This is the water store in the ring-shaped pad of a small mopping robot.

- It is glued between a wiping cloth below and a loop cloth above. A fringe is sewn round their Ø214 edge.
- The robot's flat base, Ø210, lies on the pad, which presses on the floor with 0.9 N dry and 1.9 N full.
- A Ø86.4 spigot under the base reaches into the pad's hole and centres it. The robot's wheels work inside that spigot.
- It must hold 100 g of water.
- Thickness between 5 and 10 mm: outside that, the sprung wheels run out of travel.
- It should give way to small unevenness of the floor, and stand wringing out by hand.
- 100,000 a year are needed, without spares.

Holding water and following the floor both call for an open-cell foam. A flat ring needs no mould: one stroke of a die cuts it from sheet.

The outside is Ø214, level with the two cloths, so the base's whole Ø210 face is supported. The hole is Ø87, which leaves 0.3 mm all round the spigot: the pad goes on easily and still sits central.

I choose 8 mm of thickness. The ring's area is π × (107² − 43.5²) = 30,000 mm², so its volume is 240 cm³, and 100 g of water fills 42 % of it. At 5 mm the same water would fill two thirds. At 8 mm the wheels also keep travel in both directions, 2 mm down and 3 mm up.

The part in CadQuery (millimetres):

```python
"""Pad sponge. Holds the water, and follows the floor"""

import cadquery as cq

PAD_R, PAD_HOLE_R = 107, 43.5  # outside and hole, the same as the two cloths'
SPONGE_T = 8

result = cq.Workplane("XY").circle(PAD_R).circle(PAD_HOLE_R).extrude(SPONGE_T)
```
